At four places inside a robot arm, a cable bundle has to be held so that it cannot creep when the joints move.
- A slit rubber grommet grips the bundle. It fits a round hole of 42 mm in sheet 2 mm thick.
- The bundle's centre runs 32 mm above a machined pad and parallel to it.
- The pad has two M5 threads, 40 mm apart across the bundle and 15 mm behind the plane of the grommet.
- The cables come with their plugs already on, so they cannot be threaded through a closed hole. The thickest is 10 mm.
- The bundle may pull with 50 N along its length.
- Fitted by hand through a small window, among greasy cables.
- 1,600 a year.

The grommet wants 2 mm sheet standing square to the bundle, and the pad lies parallel to it. An angle with one bend answers both. I cut it from DC01 by laser, deburr the flat blank on both faces, bend it on the brake and zinc plate it.

The upright is 56 wide and 60 high, which leaves 7 mm of steel beside the 42 hole. A gap 12 wide opens the hole to one side, so even the 10 mm cable is laid in sideways with its plug on. The grommet and its tie then close the ring.

A pull of 50 N at 32 mm bends the foot of the upright: 1,600 / (56 x 2² / 6) = 43 MPa, well within soft sheet. The 7 mm leg opposite the gap is weaker and needs a pull test. The inner bend radius is 2, equal to the thickness. The foot reaches 24 mm back, with two 5.5 holes for the screws. The top corners are rounded to 12, because hands and cables pass them. Every cable is pulled in through the gap, and the 10 mm one has only 1 mm to spare on each side, so square corners would scrape its jacket. The two corners at the mouth and the two at the hole are therefore rounded to 3, which widens the mouth to 18. A raw laser edge would still cut jackets and fingers, so all edges are deburred before bending and plating.

The part in FreeCAD (millimetres):

```python
"""Harness bracket."""

import math
import FreeCAD as App
import Part
from FreeCAD import Vector

CLEARANCE = {3: 3.4, 4: 4.5, 5: 5.5, 6: 6.6, 8: 9, 10: 11, 12: 13.5, 16: 18}  # ISO 273

BRACKET_WIDTH, BRACKET_FOOT, BRACKET_EYE, BRACKET_HOLE, BRACKET_CORNER, BRACKET_SHEET = 56, 24, 32, 42, 12, 2
BRACKET_GAP = 12  # the cables are laid into the eye through it, one by one
BRACKET_GAP_CORNER = 3  # radius at both ends of the gap, to spare the cables' jackets; all edges are deburred too
BRACKET_HOLES = [(-15, -20), (-15, 20)]


def along_x(edge):
    """Whether an edge runs parallel to the x axis."""
    box = edge.BoundBox
    return box.XLength > 0.01 and box.YLength < 0.001 and box.ZLength < 0.001


t, height = BRACKET_SHEET, BRACKET_EYE + BRACKET_WIDTH / 2
y = -BRACKET_WIDTH / 2
bend = Vector(-1.5 * t, y, 2 * t)
diagonal = Vector(math.sqrt(0.5), 0, -math.sqrt(0.5))

heel = Vector(bend.x, y, 0)
back = Vector(t / 2, y, bend.z)
back_top = Vector(t / 2, y, height)
front_top = Vector(-t / 2, y, height)
front = Vector(-t / 2, y, bend.z)
instep = Vector(bend.x, y, t)
toe_top = Vector(-BRACKET_FOOT, y, t)
toe = Vector(-BRACKET_FOOT, y, 0)

angle = Part.Wire([
    Part.LineSegment(toe, heel).toShape(),
    Part.Arc(heel, bend + diagonal * (2 * t), back).toShape(),
    Part.LineSegment(back, back_top).toShape(),
    Part.LineSegment(back_top, front_top).toShape(),
    Part.LineSegment(front_top, front).toShape(),
    Part.Arc(front, bend + diagonal * t, instep).toShape(),
    Part.LineSegment(instep, toe_top).toShape(),
    Part.LineSegment(toe_top, toe).toShape(),
])
bracket = Part.Face(angle).extrude(Vector(0, BRACKET_WIDTH, 0))

top_corners = [e for e in bracket.Edges if along_x(e) and abs(e.CenterOfMass.z - height) < 0.001]
bracket = bracket.makeFillet(BRACKET_CORNER, top_corners)

for u, v in BRACKET_HOLES:
    bracket = bracket.cut(Part.makeCylinder(CLEARANCE[5] / 2, t + 2, Vector(u, v, -1)))

eye = Part.makeCylinder(BRACKET_HOLE / 2, 2 * t, Vector(-t, 0, BRACKET_EYE), Vector(1, 0, 0))
eye.rotate(Vector(0, 0, BRACKET_EYE), Vector(1, 0, 0), -90)  # the cylinder's seam falls in the gap
bracket = bracket.cut(eye)

gap = Part.makeBox(2 * t, BRACKET_WIDTH, BRACKET_GAP, Vector(-t, 0, BRACKET_EYE - BRACKET_GAP / 2))
bracket = bracket.cut(gap)

gap_corners = [e for e in bracket.Edges if along_x(e) and abs(e.CenterOfMass.z - BRACKET_EYE) < BRACKET_GAP]
bracket = bracket.makeFillet(BRACKET_GAP_CORNER, gap_corners)

result = bracket
Part.show(result)
```
